This is the rear door of a service robot's round base, and it comes off whenever staff reach for the battery or fuses. Take the robot's vertical axis and the floor as datums, and measure angles from straight behind.

The fixed shell beside it has a 250 mm outer radius and ends at 30 degrees on each side. The body above starts at 334 mm. A base plate of 246.5 mm radius has its underside at 72 mm. Four steel brackets, with M4 threads, meet the door's inside at 247 mm radius: 25 degrees each side, at heights of 136 and 267 mm.

The door carries two ultrasonic sensors with 18 mm threaded bodies, 14 degrees each side at 232 mm. At 119 mm a charging socket in the middle and a 16 mm contact 24 mm to each side must be reachable with the door shut. Electronics behind its upper part need air. 150 a year, painted to match, wiped daily.

The door continues a plain cylinder, so a flat sheet bent one way will do. I laser-cut 3 mm ABS with all its openings, bend it hot over a form and paint it. At 150 a year that needs a form but no mould.

It spans 29.9 degrees each side, which leaves about 0.4 mm at each edge, and runs from 72 to 333.7 mm. The inner radius of 247 mm clears the base plate by 0.5 mm and lies on the brackets. Four 4.5 mm holes take M4 screws, so the door comes off without disturbing the shell.

The sensors get 18.5 mm holes. Three 21 mm holes serve the socket and contacts, with 2.5 mm round each contact; only 3 mm of sheet remains between them, which is the weakest spot.

Fifteen upright slots, 5 × 50 mm, open about 3,700 mm² at the top, where warm air gathers.

The model, in FreeCAD:

```python
"""Drum cover. The rear of the drum, and the door to battery and fuses."""

import math
import FreeCAD as App
import Part
from FreeCAD import Vector

WALL = 3  # plastic shells
PLATE = 5
CLEAR = {3: 3.4, 4: 4.5, 5: 5.5, 6: 6.6}  # clearance holes
SIDES = (1, -1)  # left, right
DOWN = Vector(0, 0, -1)


def polar(radius, angle):
    return radius * math.cos(math.radians(angle)), radius * math.sin(math.radians(angle))


def radial(bearing, radius, z):
    """A place on an upright cylinder, looking outward; the bearing runs from the rear toward the left."""
    turn = App.Placement(Vector(0, 0, z), App.Rotation(Vector(0, 0, 1), 180 - bearing))
    return turn * App.Placement(Vector(0, -radius, 0), App.Rotation(Vector(1, 0, 0), 90))


BASE_Z = 72
BASE_TOP = BASE_Z + PLATE
POST_LENGTH = 126
DECK_Z = BASE_TOP + POST_LENGTH
DECK_TOP = DECK_Z + PLATE
CHARGE_Z = 42
CONTACT_X = 24
ANGLE_HOLE_Z = 59
DRUM_R = 250
DRUM_SPAN = 150
FLOOR_Z = DECK_TOP + POST_LENGTH
COVER_BEARING, COVER_VENTS, COVER_VENT_Z = 25, range(-21, 22, 3), 285
VENT_W = 5
SONAR_BEARING = 14
SONAR_Z = 232
SONAR_HOLE = 18.5


def curved(radius, z0, z1, start, end, thickness=WALL):
    """Part of an upright tube of that outer radius, between two bearings."""
    inner = polar(radius - thickness, 90 - start)
    outer = polar(radius, 90 - start)
    points = [Vector(*inner, z0), Vector(*outer, z0), Vector(*outer, z1), Vector(*inner, z1)]
    profile = Part.Face(Part.makePolygon(points + points[:1]))
    return profile.revolve(Vector(0, 0, 0), DOWN, end - start)


def through(places, d, depth=12):
    """Drills along the places' z axes, to that depth on both sides."""
    drill = Part.makeCylinder(d / 2, 2 * depth, Vector(0, 0, -depth))
    return [drill.transformed(place.toMatrix()) for place in places]


def slot(length, width, depth):
    """An upright slot with round ends, to that depth on both sides."""
    r, h, z = width / 2, (length - width) / 2, -depth
    outline = [
        Part.LineSegment(Vector(r, -h, z), Vector(r, h, z)),
        Part.Arc(Vector(r, h, z), Vector(0, h + r, z), Vector(-r, h, z)),
        Part.LineSegment(Vector(-r, h, z), Vector(-r, -h, z)),
        Part.Arc(Vector(-r, -h, z), Vector(0, -h - r, z), Vector(r, -h, z)),
    ]
    return Part.Face(Part.Wire([e.toShape() for e in outline])).extrude(Vector(0, 0, 2 * depth))


REAR_SCREW_ZS = [z + ANGLE_HOLE_Z for z in (DECK_TOP, BASE_TOP)]
COVER_HOLES = [radial(side * COVER_BEARING, DRUM_R, z) for z in REAR_SCREW_ZS for side in SIDES]
SONARS = [radial(side * SONAR_BEARING, DRUM_R, SONAR_Z) for side in SIDES]
CHARGE_BEARINGS = [math.degrees(math.asin(k * CONTACT_X / DRUM_R)) for k in (-1, 0, 1)]
COVER_SPAN, COVER_TOP, COVER_VENT_H, CHARGE_HOLE_D = 180 - DRUM_SPAN - 0.1, FLOOR_Z - 0.3, 50, 21

cover = curved(DRUM_R, BASE_Z, COVER_TOP, -COVER_SPAN, COVER_SPAN)
cover = cover.cut(through(COVER_HOLES, CLEAR[4]) + through(SONARS, SONAR_HOLE))
cover = cover.cut(through([radial(bearing, DRUM_R, BASE_TOP + CHARGE_Z) for bearing in CHARGE_BEARINGS], CHARGE_HOLE_D))
vent = slot(COVER_VENT_H, VENT_W, 2 * WALL)
cover = cover.cut([vent.transformed(radial(bearing, DRUM_R, COVER_VENT_Z).toMatrix()) for bearing in COVER_VENTS])

result = cover
Part.show(result)
```
